The wheels of a flameproof robot have their motors inside, with the rotor on the outside. This part is the rotor's body. Positions run along the axle from the tyre's middle, outboard positive.

- Magnets come on their own steel ring, 135.94 mm outside, from -21 to 27, and are glued in.
- End caps close it at -34 and 35. Each has a 135.94 mm spigot 7.5 long, a 154 mm rim, and eight M4 x 12 screws on a 145 mm circle, through 6 mm of cap. Spigots and faces are flame paths, so no screw hole may open inward. The spigots are made to js7, and their gap in the bore may be 0.1 mm on the diameter at most.
- The wheel rim has a 154.2 mm bore, seats at 22, and takes eight M5 screws on a 166 mm circle. Inboard of its seat it leaves 178.4 mm.
- Peak torque 70 N m, wheel load about 1190 N, test pressure 1.2 MPa. The motor's heat must get out.
- 400 a year.

The magnets bring their own steel ring, so the body needn't be magnetic. Aluminium 6061-T6 is light and carries the heat outward. Nearly everything is round and coaxial, so it is turned.

The bore is 136 mm from both ends, for magnets and spigots. Where the spigots sit it must be turned to JS7, ±0.02 mm. With the spigots' own ±0.02 the gap is then 0.06 + 0.04 = 0.1 mm at its widest. A 134 mm shoulder inboard of the magnets gives them a stop when they are glued.

Both ends are 154 mm across. That is 9 mm of wall, enough for blind M4 threads 7.5 mm deep that open neither inward nor outward. Between inboard end and flange the outside drops to 146 mm. The 5 mm left there see 1.2 × 68 / 5 = 16 MPa in the pressure test.

The flange for the wheel rim is 178 mm across and 8 thick, with eight M5 threads. At 70 N m they share 70 / 0.083 = 840 N. The 154 mm seat beyond it centres the rim, so the screws don't have to.

The part in CadQuery (millimetres):

```python
"""Rotor shell."""

import cadquery as cq

PITCH = {3: 0.5, 4: 0.7, 5: 0.8, 6: 1, 8: 1.25, 10: 1.5, 12: 1.75}  # ISO coarse threads
LEAD = 0.5  # lead-in chamfers
RIM_PCD = 166
RIM_WEB = (22, 28)
SHELL_D = 154
SHELL_BORE = 136
SHELL_IN = -34
SHELL_OUT = 35
SHELL_FLANGE = 178
CAP_PCD = 145
CAP_SPIGOT = 7.5
STACK_Z = -21


def tapped(body, size, depth, run_out=3):
    """Blind threads at the current points, drilled run_out pitches deeper."""
    core = size - PITCH[size]
    return body.cboreHole(core, size, depth, depth + run_out * PITCH[size])


web = RIM_WEB[0]
shell = (
    cq.Workplane("XZ")
    .polyline([
        (SHELL_BORE / 2 + LEAD, SHELL_IN),
        (SHELL_D / 2, SHELL_IN),
        (SHELL_D / 2, SHELL_IN + 13),
        (SHELL_D / 2 - 4, SHELL_IN + 13),
        (SHELL_D / 2 - 4, web - 8),
        (SHELL_FLANGE / 2, web - 8),
        (SHELL_FLANGE / 2, web - LEAD),
        (SHELL_FLANGE / 2 - LEAD, web),
        (SHELL_D / 2, web),
        (SHELL_D / 2, SHELL_OUT - LEAD),
        (SHELL_D / 2 - LEAD, SHELL_OUT),
        (SHELL_BORE / 2 + LEAD, SHELL_OUT),
        (SHELL_BORE / 2, SHELL_OUT - LEAD),
        (SHELL_BORE / 2, STACK_Z),
        (SHELL_BORE / 2 - 1, STACK_Z),
        (SHELL_BORE / 2 - 1, SHELL_IN + CAP_SPIGOT + 1),
        (SHELL_BORE / 2, SHELL_IN + CAP_SPIGOT + 1),
        (SHELL_BORE / 2, SHELL_IN + LEAD),
    ])
    .close()
    .revolve(360, (0, 0), (0, 1))
)
for end, z in ((">Z", SHELL_OUT), ("<Z", SHELL_IN)):
    shell = tapped(shell.faces(end).workplane(origin=(0, 0, z)).polarArray(CAP_PCD / 2, 22.5, 360, 8), 4, 7.5)
shell = (
    shell.copyWorkplane(cq.Workplane("XY", origin=(0, 0, web)))
    .polarArray(RIM_PCD / 2, 0, 360, 8)
    .hole(5, 8)  # M5
)

result = shell
```
